- Joins a turbine's water bend to the gear case that drives its spear rod, and keeps the rod from turning.
- Datum: the bend's flange face and the rod's axis.
- Bend: 280 mm flange, 159.85 mm spigot 4 mm high, six M12 on 236 mm, two of them level with the axis.
- Gear case at 223 mm: 90 mm bore, with a bearing's outer ring to be held at 227 mm; six M8 on 118 mm, two of them level with the axis. A greased 40 mm nut reaches back to 215 mm and needs a 40 × 52 × 7 seal.
- The rod's 64 mm crosshead must stop at 202 mm. Its upright 19.96 mm post travels from 120 to 184 mm.
- M4 screws hold two switch blocks and a travel scale, 98 mm above the axis. As (along, left), seen from the bend: blocks (141, −16), (141, −36), (163, 16), (163, 36); scale (77.5, 17), (125.5, 17).
- An M5 screw holds a cable clip on the left: 198 mm along, 88 mm above the axis and 42.5 mm out from it.
- Spanners must reach the dripping rod gland, whose two M12 nuts lie 30 to 41 mm along, 48 mm left and right of the axis.
- Overload: 21 kN along the rod, 60 N m about it.
- 40 a year.

The yoke closes the path of the spear's thrust and must still leave the gland within reach. I cast it in grey iron, so flange, bars and switch pad come in one piece.

A large window on each side lets spanners in. It begins at 52 mm, 11 mm past the gland's nuts, so these take a cranked ring spanner. The bars above and below keep at least 1,900 mm² each, so 21 kN gives 21,000 / 3,800 = 5.5 MPa on average.

The lathe cuts the 160 mm recess for the bend and the 89.94 mm spigot for the gear case, which keeps rod and nut in line. The spigot stands 4 mm out and holds the bearing's outer ring. Inside it lies the seal's 52 mm seat.

A slot in the pad guides the post. It is 20.1 mm wide, for 0.14 mm of play, and 22 mm deep. At 87 mm from the axis it takes 60 / 0.087 = 690 N. It runs 2 mm past the post's travel at each end, so the crosshead stops on the wall at 202 mm before the post takes any thrust. Left as cast, that wall could be over 2 mm out, and the post would strike first and take the 21 kN. So it is cast with 3 mm of stock, which the lathe faces off to 202 mm over a 70 mm circle, 3 mm clear of the crosshead all round. The post stays 5 mm short of the cast ring that is left outside it.

A 10 mm hole underneath drains the gland's drips.

CAD program (build123d, mm):

```python
"""Yoke. z runs along the rod, away from the bend, whose flange face lies at z = 762; x points left as seen from the bend, y up."""

import math
from build123d import *

PITCH = {2.5: 0.45, 3: 0.5, 4: 0.7, 5: 0.8, 6: 1, 8: 1.25, 10: 1.5, 12: 1.75, 16: 2, 20: 2.5}
CLEAR = {3: 3.4, 4: 4.5, 5: 5.5, 6: 6.6, 8: 9, 10: 11, 12: 13.5, 16: 17.5, 20: 22}
EDGE = 0.5  # cut edges that a hand meets are broken so much before painting
PILOT = 0.06
STOCK = 3
SPOT = 1.5
SLEEVE_END = 762
YOKE_FLANGE_D = 280
YOKE_FLANGE_T = 26
YOKE_BOLTS = (236, 6, 0)
YOKE_SPIGOT_D, SPIGOT_L = 160, 4
ROD_D = 40
STROKE, OPENING = 64, 32  # the spear stands half open
YOKE_BACK, YOKE_END, PAD_FROM, PAD_W, PAD_H, PAD_DRAFT = SLEEVE_END + YOKE_FLANGE_T, 985, 800, 84, 98, 1.1
YOKE_SPOT_D, YOKE_RECESS_S, YOKE_THREAD_L, SWITCH_THREAD_L, POST_SLOT_DEEP = 24, SLEEVE_END + SPIGOT_L + 2, 15, 10, 22
POST_S = 914
POST_D = 20
POST_SLOT_W = 20.1
CROSSHEAD_TO = 932
YOKE_WALL_S = CROSSHEAD_TO + STROKE - OPENING
YOKE_WALL_D = 70  # the wall is faced so wide, to stop the crosshead before the post meets its slot's end
YOKE_DRAIN_S, YOKE_DRAIN_D = 812, 10  # for what drips from the gland
SWITCH_T, SWITCH_BACK, SWITCH_BLOCK_H = 26, 11, 22
SWITCH_PRESS, SETTING_OUT = 4.5, 8  # a screw in each arm of the striker is set to open its switch 2.5 before the stop, more than the drive can coast
SWITCH_HOLES = 20
SWITCH_FREE = 21
STRIKER_ARM = 10
STRIKER_REACH = SWITCH_FREE - SWITCH_BACK - SWITCH_PRESS + STROKE / 2 + SETTING_OUT
SWITCH_SCREWS = (SWITCH_HOLES, 2, 0)
POINTER_AT = (-STRIKER_REACH - STRIKER_ARM / 2, 35)
SCALE_SCREWS = [(-24, -9), (24, -9)]
CASE_SCREWS = (118, 6, 0)
THRUST_D = 90
THRUST_FROM = YOKE_END + SPIGOT_L
NUT_SEAL = (40, 52, 7)
YOKE_CLIP_BACK = 28
YOKE_CLIP_H = 88
UPRIGHT = Rot(-90, 0, 0)


def turn(point, angle, about=(0, 0)):
    """A point turned by an angle, and counted from another."""
    c, s = math.cos(math.radians(angle)), math.sin(math.radians(angle))
    return (about[0] + point[0] * c - point[1] * s, about[1] + point[0] * s + point[1] * c, *point[2:])


def circle_of(pattern):
    d, count, first = pattern
    return [turn((d / 2, 0), first + 360 * k / count) for k in range(count)]


YOKE_CLIP = Pos(PAD_W / 2, YOKE_CLIP_H, YOKE_END + STOCK) * Rot(0, -PAD_DRAFT, 0) * Pos(0, 0, -YOKE_CLIP_BACK) * Plane.YZ.location
SWITCHES = [Pos(POST_S + side * SWITCH_BACK, side * SWITCH_T, PAD_H + SWITCH_BLOCK_H) * Rot(0, 0, 90 * side) for side in (-1, 1)]  # shut, open
SCALE = Pos(POST_S + POINTER_AT[0] + STROKE / 2 - OPENING, SWITCH_T, PAD_H)
PAD_THREADS = [Plane.YZ.location.inverse() * place for place in (*[switch * Pos(x, y, -SWITCH_BLOCK_H) for switch in SWITCHES for x, y in circle_of(SWITCH_SCREWS)], *[SCALE * Pos(p) for p in SCALE_SCREWS])]  # in the yoke


def outline(*points, plane=Plane.XY):
    """A polygon; a third number rounds that corner."""
    with BuildSketch(plane) as sketch:
        area = sum(a[0] * b[1] - a[1] * b[0] for a, b in zip(points, points[1:] + points[:1]))
        Polygon(*[p[:2] for p in (points if area > 0 else points[::-1])], align=None)
        for x, y, radius in (p for p in points if len(p) == 3):
            fillet(sketch.vertices().sort_by_distance((x, y, 0))[0], radius)
    return sketch.sketch


def profile(*points):
    """Half of a turned section, as radius and z; a third number chamfers that corner."""
    corners = []
    for before, point, after in zip(points[-1:] + points[:-1], points, points[1:] + points[:1]):
        here = Vector(point[:2])
        corners += [here + (Vector(p[:2]) - here).normalized() * point[2] for p in (before, after)] if len(point) == 3 else [here]
    return outline(*[(c.X, c.Y) for c in corners], plane=Plane.XZ)


def boss(d, start, end, at=((0, 0),), mode=Mode.ADD):
    """Cylinders along z."""
    with Locations(*[(x, y, (start + end) / 2) for x, y in at]):
        Cylinder(d / 2, abs(end - start), mode=mode)


def bore(d, start, end, at=((0, 0),)):
    boss(d, start, end, at, Mode.SUBTRACT)


def tapped(d, start, end, at=((0, 0),)):
    """Blind threads, drilled three pitches deeper."""
    bore(d, start, end, at)
    bore(d - PITCH[d], start, end + math.copysign(3 * PITCH[d], end - start), at)


def yoke_outside():
    """Parted in the flange; the pad for the switches narrows with its draft."""
    rim, back, end, spigot = YOKE_FLANGE_D / 2 + STOCK, YOKE_BACK + SPOT, YOKE_END + STOCK, THRUST_D / 2 + STOCK
    with BuildPart() as body:
        revolve(outline((0, SLEEVE_END - STOCK), (rim, SLEEVE_END - STOCK), (rim + 0.5, YOKE_BACK - YOKE_FLANGE_T / 2), (rim, back), (102, back, 2.2), (101, PAD_FROM - 2, 3), (0, PAD_FROM - 2), plane=Plane.XZ), Axis.Z)
        for z, radius in ((YOKE_BACK, 95), (end, 68)):
            lean = (end - z) * math.tan(math.radians(PAD_DRAFT))
            with BuildSketch(Plane.XY.offset(z)) as section:
                Circle(radius)
                Rectangle(PAD_W + 2 * lean, PAD_H + STOCK + lean, align=(Align.CENTER, Align.MIN))
                fillet([v for v in section.vertices() if 1 < v.Y < PAD_H], 15)
                fillet(section.vertices().group_by(Axis.Y)[-1], STOCK - 0.5)
        loft(ruled=True)
        fillet(body.edges(Select.NEW), 2)
        revolve(outline((0, end - 1), (spigot + 9, end - 1), (spigot + 9, end), (spigot + 4, end, 3), (spigot, THRUST_FROM + STOCK), (0, THRUST_FROM + STOCK), plane=Plane.XZ), Axis.Z)
    return body.part


def yoke_core():
    """The room for gland and crosshead, with a window on each side."""
    mouth, hole, wall = YOKE_SPIGOT_D / 2 - STOCK, ROD_D / 2 - STOCK, YOKE_WALL_S - STOCK
    with BuildPart() as core:
        extrude(outline((-56, PAD_FROM + 14, 44), (60, PAD_FROM + 14, 44), (34, wall - 4, 18), (-36, wall - 4, 18), plane=Plane.YZ), YOKE_FLANGE_D, both=True)
        add(yoke_outside(), mode=Mode.INTERSECT)
        with BuildSketch(Plane(Pos(0, 0, POST_S) * UPRIGHT)):  # thins the pad under the post's slot
            SlotOverall(2 * (wall - POST_S) - 2, POST_D + 8, rotation=90)
        extrude(amount=PAD_H - POST_SLOT_DEEP)
        fillet(core.edges().group_by(Axis.Y)[-1], 4)
        revolve(outline((0, SLEEVE_END - STOCK), (mouth, SLEEVE_END - STOCK), (mouth, PAD_FROM, 50), (56, wall, 5), (hole, wall), (hole, THRUST_FROM + STOCK), (0, THRUST_FROM + STOCK), plane=Plane.XZ), Axis.Z)
    return core.part


def yoke_turned():
    """What the lathe leaves standing. The spigot bears on the thrust bearing's cup."""
    rim, recess, spigot, hole, seal = YOKE_FLANGE_D / 2, YOKE_SPIGOT_D / 2, (THRUST_D - PILOT) / 2, NUT_SEAL[0] / 2 + 1, NUT_SEAL[1] / 2
    back = YOKE_BACK + SPOT - EDGE
    with BuildPart() as body:
        revolve(profile((recess, SLEEVE_END, 1), (rim, SLEEVE_END, 1), (rim, back), (rim - STOCK, back + STOCK), (rim - STOCK, YOKE_END),
                        (spigot, YOKE_END), (spigot, THRUST_FROM, 0.5), (spigot - 6, THRUST_FROM), (spigot - 6, YOKE_END), (seal, YOKE_END, 0.5),
                        (seal, YOKE_END - NUT_SEAL[2]), (hole, YOKE_END - NUT_SEAL[2]), (hole, YOKE_WALL_S), (YOKE_WALL_D / 2, YOKE_WALL_S), (YOKE_WALL_D / 2, YOKE_RECESS_S), (recess, YOKE_RECESS_S)), Axis.Z)
    return body.part


def post_slot():
    with BuildSketch(Plane(Pos(0, 0, POST_S) * UPRIGHT)) as slot:
        SlotCenterToCenter(STROKE + 4, POST_SLOT_W, rotation=90)
    return slot.sketch


with BuildPart() as yoke:
    add(yoke_outside())
    add(yoke_core(), mode=Mode.SUBTRACT)
    add(yoke_turned(), mode=Mode.INTERSECT)
    with Locations((0, PAD_H, PAD_FROM)):
        Box(2 * PAD_W, 10, YOKE_END - YOKE_BACK, align=(Align.CENTER, Align.MIN, Align.MIN), mode=Mode.SUBTRACT)
    extrude(post_slot(), PAD_H, mode=Mode.SUBTRACT)  # keeps the spear from turning
    bore(CLEAR[12], SLEEVE_END, YOKE_BACK, circle_of(YOKE_BOLTS))
    bore(YOKE_SPOT_D, YOKE_BACK, PAD_FROM, circle_of(YOKE_BOLTS))
    tapped(8, YOKE_END, YOKE_END - YOKE_THREAD_L, circle_of(CASE_SCREWS))
    with Locations(*PAD_THREADS):
        tapped(4, 0, -SWITCH_THREAD_L)
    with Locations(Pos(0, 0, YOKE_DRAIN_S) * UPRIGHT):
        bore(YOKE_DRAIN_D, -YOKE_FLANGE_D, 0)
    with Locations(YOKE_CLIP):
        tapped(5, 1, -SWITCH_THREAD_L)

result = yoke.part
```
